The wheel axle of a small transport cart runs in two sealed 6205 ball bearings. Something has to keep their inner rings apart and pass the wheel's side force from one to the other.

- Axle: 25 mm, turning with the inner rings at up to 200 rpm.
- Gap between the inner rings: 20 mm.
- Inner rings: 33.6 mm outside diameter. The seals and outer rings beyond that stand still and must not be touched.
- Housing bore round the gap: 52 mm.
- Side force when the wheel scrubs in a turn: 1.6 kN.
- It must slide on to the axle by hand.
- Needed: 600 a year.

The part only has to be square, 20 mm long and clear of the seals, so a plain ring turned from free-cutting steel does it. It is bored and parted off in one chucking, then faced to length, since the two faces set the bearings' distance.

The bore is 25.2 mm, which slides over the 25 mm axle. The outside is 31 mm, 1.3 mm inside the inner rings' edge all round, so it bears on the turning rings alone. That leaves π/4 × (31² − 25.2²) = 256 mm² of section, and 1.6 kN gives 6 MPa. Nothing calls for a stronger steel or a hardened face.

CAD program (OpenSCAD, mm):

```openscad
// Bearing spacer.

$fn = 96;

WHEEL_BEARING = [25, 52, 15, 33.6];
SPACER_L = 20;
SPACER_D = 31;
SPACER_BORE = WHEEL_BEARING[0] + 0.2;

eps = 0.01;

difference() {
    cylinder(d = SPACER_D, h = SPACER_L);
    translate([0, 0, -eps])
        cylinder(d = SPACER_BORE, h = SPACER_L + 2 * eps);
}
```
